This is the body of a servo motor, 3,000 a year. It holds the stator, carries both ends in line and sheds the heat. Stations are mm behind the motor's mounting face.

- Front flange: back face at 8, spigot 54.98 diameter to 16 with an O-ring, four M5 screws on a 65 circle reaching 9.3 into the tube.
- Stator: steel, 70.1 diameter, from 44 to 103.85, inserted from the rear. Its potted winding heads reach 18 beyond each end.
- Support ring, 72.06, from 138 to 150; then the rear shield's rim, 71.98, to 159.
- Rear cover: 81 outside from 162.5, bore 77 from 164.2 to 168.5, sealed with a 1.5 mm cord.
- Two 3 x 6 dowels, at 97.85 and 144, lock stator and ring. They are bonded in with heat-resistant epoxy, which seals their holes.
- Gearbox screw heads beside the tube's front end leave 85 diameter free.
- Torque 5.5 N m; body up to 105 °C; IP65.

Everything inside must share one axis, so I turn the tube from thick extruded stock and bore all the seats in one chucking. The bore widens toward the rear in steps, 55, 68, 70, 70.5 and 72 mm, so stator and ring slide in from behind. The stator stops on a 1 mm shoulder at 44.

Aluminium 6061 keeps it light and carries heat well, but it outgrows the steel stator by 0.07 mm at 105 °C, out of 0.1 mm of shrink. The 0.03 mm left still presses at about 3 MPa and holds over 100 N m, and the dowel is a reserve for a tube that runs hotter. Both dowel holes go right through the wall, so the epoxy must fill them all round to keep water out.

The outside is 81 mm, which leaves 5.5 mm of wall round the stator and clears the gearbox screws. In front the bore stays at 55 mm for 17 mm, and this thick collar takes M5 threads 11 deep in holes that end blind, so water cannot follow them in. The tail is a 77 mm spigot with a groove 1.2 mm deep, which squeezes the cord by a fifth.

The part in FreeCAD (millimetres):

```python
"""Tube."""

import math
import FreeCAD as App
import Part
from FreeCAD import Vector

PLAY = 0.04  # spigots
LEAD = 0.5  # lead-in chamfer
BREAK = 0.2  # broken edge
PITCH = {2.5: 0.45, 3: 0.5, 4: 0.7, 5: 0.8}  # ISO metric coarse
GLAND_W = 2
GLAND_DEPTH = 1.2
FLANGE_T = 8
FACE_PCD = 65
SPIGOT_D = 55
SHEET, SHEETS, STACK_AT = 0.35, 171, 44
STACK_L = SHEET * SHEETS
STACK_END_AT = STACK_AT + STACK_L
STATOR_D = 70
BODY_D = 81
TUBE_END_AT = 162.5
COLLAR_END_AT, COIL_ROOM_D, TUBE_RELIEF_D = 25, 68, 70.5
FACE_THREAD = 11  # depth of the M5 threads for the flange
TAIL_D, TAIL_L, REAR_GLAND_AT = 77, 5.5, 164.3  # spigot for the rear cover
SEAM = 0.2  # between tube and rear cover, which bears on the shield
DOWEL_L = 6
DOWEL_HOLE = 3.1
DOWEL_SUNK = 1
DOWEL_CLOCK = 190
RING_L = 12
SHIELD_AT = 150
SHIELD_D = 72
RING_AT = SHIELD_AT - RING_L
DOWEL_STATIONS = (STACK_END_AT - 6, RING_AT + RING_L / 2)


def tan(degrees):
    return math.tan(math.radians(degrees))


def polar(r, degrees):
    return r * math.cos(math.radians(degrees)), r * math.sin(math.radians(degrees))


def clocked(r, clocks, z=0):
    return [Vector(*polar(r, a), z) for a in clocks]


def radial(z, clock, r):
    """A place on a round piece whose Z points away from the axis."""
    turn = App.Rotation(Vector(0, 0, 1), clock) * App.Rotation(Vector(0, 1, 0), 90)
    return App.Placement(Vector(*polar(r, clock), z), turn)


def section(*outlines):
    """The half section of a round piece, from lists of (diameter, z)."""
    points = [Vector(d / 2, 0, z) for outline in outlines for d, z in outline]
    return Part.Face(Part.makePolygon(points + points[:1]))


def band(inside, outside, z, width):
    """The half section of a ring or groove."""
    return section([(inside, z), (outside, z), (outside, z + width), (inside, z + width)])


def revolved(half):
    return half.revolve(Vector(0, 0, 0), Vector(0, 0, 1), 360)


def drilled(d, depth):
    """Outline of a drilled hole's end, with the drill's point."""
    return [(d, depth), (0, depth + d / 2 / tan(70))]


def drill_depth(m, thread, spare=3):
    return thread + spare * PITCH[m]


def tapped(m, thread, spare=3):
    """A blind tapped hole, down from z = 0."""
    core = m - PITCH[m]
    outline = [(0, 0), (m, 0), (m, thread), (core, thread), *drilled(core, drill_depth(m, thread, spare))]
    return revolved(section([(d, -z) for d, z in outline]))


FACE_CLOCKS = (0, 90, 180, 270)
TAIL_END_AT = TUBE_END_AT + TAIL_L
TUBE_OUTSIDE = [(TAIL_D - 2 * LEAD, TAIL_END_AT), (TAIL_D - PLAY, TAIL_END_AT - 2 * LEAD), (TAIL_D - PLAY, TUBE_END_AT - SEAM),
                (BODY_D - 2 * BREAK, TUBE_END_AT - SEAM), (BODY_D, TUBE_END_AT - SEAM - BREAK), (BODY_D, FLANGE_T)]
STATOR_LEAD = [(TUBE_RELIEF_D, 2), (STATOR_D, LEAD)]  # behind the stack
TUBE_INSIDE = [(SHIELD_D + 2 * LEAD, TAIL_END_AT), (SHIELD_D, TAIL_END_AT - 2 * LEAD), (SHIELD_D, RING_AT), (TUBE_RELIEF_D, RING_AT),
               *[(d, STACK_END_AT + z) for d, z in STATOR_LEAD], (STATOR_D, STACK_AT), (COIL_ROOM_D, STACK_AT),
               (COIL_ROOM_D, COLLAR_END_AT), (SPIGOT_D, COLLAR_END_AT), (SPIGOT_D, FLANGE_T + 3 * LEAD)]
TUBE_MOUTH = (SPIGOT_D + 2 * LEAD, FLANGE_T)
REAR_GLAND_D = TAIL_D - 2 * GLAND_DEPTH

tube = revolved(section(TUBE_OUTSIDE[::-1], TUBE_INSIDE, [TUBE_MOUTH]))
tube = tube.cut(revolved(band(REAR_GLAND_D, TAIL_D, REAR_GLAND_AT, GLAND_W)))
for p in clocked(FACE_PCD / 2, FACE_CLOCKS, FLANGE_T):
    place = App.Placement(p, App.Rotation(Vector(1, 0, 0), 180))
    tube = tube.cut(tapped(5, FACE_THREAD).transformed(place.toMatrix()))
for station in DOWEL_STATIONS:
    hole = Part.makeCylinder(DOWEL_HOLE / 2, DOWEL_SUNK + DOWEL_L, Vector(0, 0, 0), Vector(0, 0, -1))
    tube = tube.cut(hole.transformed(radial(station, DOWEL_CLOCK, BODY_D / 2).toMatrix()))

result = tube
Part.show(result)
```
